- First reduction in a micro servo: takes the motor's speed down 5:1 and drives the next wheel at 40:12.
- 4,500 rpm unloaded; 0.023 N m at stall; greased.
- Heights are from the deck below.
- Runs on a hardened 1.38 mm pin. The pin is held by a fixed post, 2.7 mm across and 1.5 high.
- Motor pinion: 8 teeth, module 0.2, 25 degrees, shifted +0.3, at 4.8 mm, from 0.1 to 1.05.
- Next wheel: 40 teeth, module 0.2, 20 degrees, shifted -0.4, at 5.2 mm, from 2.2 to 3.2. It reaches over this gear to within 1.1 mm of the pin's axis.
- Another gear on the same pin rests on this one at height 3.4.
- Round well for the gear: radius 4.28.
- 10,000 pieces a year, from a shop whose gear cutters start at module 0.3.

The post stands where the gear must run, so the gear is made hollow: a 3.0 mm recess goes over the post with 0.15 mm all round, and the gear rides on the post's top. The pin thus gets its grip without raising the stack.

A 40-tooth wheel, 0.8 mm thick, sits low to meet the motor pinion. A 4 mm hub closes round the recess with 0.5 mm walls and stops at 2.0, just under the next wheel. From there a 12-tooth pinion rises to 3.4 and carries the gear above. At 20 degrees twelve teeth need a shift of about 0.3 module against undercut; 0.4 is used.

The bore keeps 1.9 mm on the pin, with 0.34 mm of steel under the teeth. The piece is moulded in stainless 420, as the shop has no cutters for module 0.2, then drilled, reamed and hardened.

The part in CadQuery (millimetres):

```python
"""First gear, about its own axis; the deck is at z = 13.6."""

import math
import cadquery as cq

STAGES = [(0.2, 8, 40, 0.8), (0.2, 12, 40, 1), (0.2, 10, 42, 2), (0.3, 10, 30, 3.4)]
PRESSURE_ANGLES = [25, 20, 25, 25]
SHIFTS = [0.3, 0.4, 0.35, 0.3]  # of each pinion outward and its wheel inward, in modules
TOPPINGS = [0.15, 0.05, 0.12, 0.05]  # taken off each pinion's tips to leave them a land, in modules
BACKLASH = [0.05, 0.04, 0.03, 0.025]  # 0.5 degrees at the output
TIP_CLEARANCE, ROOT_FILLET = 0.2, 0.35  # in modules
FACING = [0, 0.5, 0, 0]  # turns from +X to where each pinion meets its wheel
FACES = [face for *_, face in STAGES]
Z_DECK = 13.6
Z_BRIDGE = 15.6
Z_MIDDLE_POST = 15.1
WHEEL_GAP = 0.2
Z_FIRST_WHEEL, Z_SECOND_WHEEL = Z_DECK + WHEEL_GAP, Z_BRIDGE + WHEEL_GAP
Z_THIRD_WHEEL = Z_SECOND_WHEEL + FACES[1] + WHEEL_GAP
MIDDLE_POST_D = 2.7
POST_GAP = 0.15
FIRST_HUB_D = 4
MIDDLE_BORE_D = 1.4


def polar(radius, angle):
    return radius * math.cos(angle), radius * math.sin(angle)


def gear_outline(stage, teeth, shift, addendum, dedendum, phase):
    """Involute teeth with rounded roots; the first stands phase pitches from +X."""
    module, angle = STAGES[stage][0], math.radians(PRESSURE_ANGLES[stage])
    pitch_r, fillet_r = module * teeth / 2, module * ROOT_FILLET
    base_r, tip_r, root_r = pitch_r * math.cos(angle), pitch_r + module * addendum, pitch_r - module * dedendum
    thickness = module * (math.pi / 2 + 2 * shift * math.tan(angle)) - BACKLASH[stage] / 2

    def half(radius):
        roll = math.acos(min(1, base_r / radius))
        return thickness / (2 * pitch_r) + math.tan(angle) - angle - math.tan(roll) + roll

    # The fillet touches the root circle and the flank, which runs radially inside the base circle
    centre_r = root_r + fillet_r
    if centre_r > math.hypot(base_r, fillet_r):
        foot_r, spread = math.hypot(base_r, math.sqrt(centre_r ** 2 - base_r ** 2) - fillet_r), half(centre_r) + fillet_r / base_r
    else:
        foot_r, spread = math.sqrt(centre_r ** 2 - fillet_r ** 2), half(base_r) + math.asin(fillet_r / centre_r)
    arcs, step = 2 if shift > 0 else 1, 2 * math.pi / teeth  # a pinion's flank is the more curved
    flank = [foot_r + (tip_r - foot_r) * k / (2 * arcs) for k in range(2 * arcs + 1)]
    outline = cq.Workplane("XY").moveTo(*polar(root_r, phase * step - spread))
    for middle in ((k + phase) * step for k in range(teeth)):
        rising = [polar(r, middle - half(r)) for r in flank]
        falling = [polar(r, middle + half(r)) for r in reversed(flank)]
        outline = outline.radiusArc(rising[0], fillet_r)
        for k in range(arcs):
            outline = outline.threePointArc(*rising[2 * k + 1:2 * k + 3])
        outline = outline.threePointArc(polar(tip_r, middle), falling[0])
        for k in range(arcs):
            outline = outline.threePointArc(*falling[2 * k + 1:2 * k + 3])
        outline = outline.radiusArc(polar(root_r, middle + spread), fillet_r)
        outline = outline.threePointArc(*[polar(root_r, middle + a) for a in (step / 2, step - spread)])
    return outline.close()


def addenda(stage):
    """Of pinion and wheel, in modules."""
    return 1 + SHIFTS[stage] - TOPPINGS[stage], 1 - SHIFTS[stage]


def pinion_outline(stage):
    teeth, (pinion, wheel) = STAGES[stage][1], addenda(stage)
    return gear_outline(stage, teeth, SHIFTS[stage], pinion, wheel + TIP_CLEARANCE, FACING[stage] * teeth)


def wheel_outline(stage):
    teeth, (pinion, wheel) = STAGES[stage][2], addenda(stage)
    return gear_outline(stage, teeth, -SHIFTS[stage], wheel, pinion + TIP_CLEARANCE, (FACING[stage] + 0.5) * teeth + 0.5)


def slab(outline, z0, z1):
    """Extrudes an outline from one height to another."""
    return outline.extrude(z1 - z0).translate((0, 0, z0))


def round_step(diameter, z0, z1):
    return cq.Workplane("XY", origin=(0, 0, z0)).circle(diameter / 2).extrude(z1 - z0)


wheel, pinion = wheel_outline(0), pinion_outline(1)
result = (
    slab(wheel, Z_FIRST_WHEEL, Z_FIRST_WHEEL + FACES[0])
    .union(round_step(FIRST_HUB_D, Z_FIRST_WHEEL, Z_BRIDGE))
    .union(slab(pinion, Z_BRIDGE, Z_THIRD_WHEEL))
    .cut(round_step(MIDDLE_POST_D + 2 * POST_GAP, Z_FIRST_WHEEL, Z_MIDDLE_POST))
    .cut(round_step(MIDDLE_BORE_D, Z_MIDDLE_POST, Z_THIRD_WHEEL))
)
```
